A gantry's bridge has two parallel steel beams, 100 wide and 160 high with 10 mm walls and 15 mm corner radii, whose inner faces are 950 mm apart. Near each end we need a cross member between them to carry a belt pulley.

Take the middle of its top face as datum; that face is flush with the beam tops. A 15 mm bed plate, at least 220 mm along the beams, is welded on top. The bed's M10 bolts sit 88 mm either side of the member's centre line and can shift 6 mm for tensioning. Their nuts and 20 mm washers are underneath, so keep clear of them. The belt pulls up to 3,000 N along the beams, 95 mm above the datum and 110 mm to one side of it.

The bridge gets painted. We need 60 a year.

The member works in sideways bending and twist, so a closed box section suits it. I saw it from S235 tube, 120 wide and 100 high with 10 mm walls, which welds straight to the beams. It is cut square at 950 mm to fit between their faces. Along the top its ends meet the beams' rounded corners, which leaves a groove 1 mm wide at the inside of the wall and 15 mm at the surface; fill it with weld.

The washers set the width. With the bolts shifted inward their edges come to 88 - 6 - 10 = 72 mm from the centre line. The tube ends at 60, which leaves 12 mm.

The belt's pull gives 3,000 x 365 x 585 / 950 = 674 N m of bending, about 6 MPa in this section. Strength is no concern; the tube is there to keep the pulley from tilting.

Welding both ends all round would seal the tube. A 7 mm hole in the middle of the underside lets the hot air out and sits where paint and water drain.

The part in CadQuery (millimetres):

```python
"""Bearer, lying along z with y up. The origin is the tube's centre, 50 below the middle of its top face."""

import cadquery as cq

POST_Y = 525
POST_W = 120
TUBE_WALL, TUBE_R = 10, 15
RUNG_H = 100
VENT_D = 7
BEAM_W = 100
TIE_L = 2 * POST_Y - BEAM_W

w = POST_W
h = RUNG_H
length = TIE_L
wall = TUBE_WALL
r = TUBE_R

bore = (
    cq.Workplane("XY")
    .box(w - 2 * wall, h - 2 * wall, length)
    .edges("|Z")
    .fillet(r - wall)
)
vent = cq.Workplane("XZ", origin=(0, -h / 2, 0)).circle(VENT_D / 2).extrude(-wall)

tube = cq.Workplane("XY").box(w, h, length).edges("|Z").fillet(r).cut(bore).cut(vent)

result = tube
```
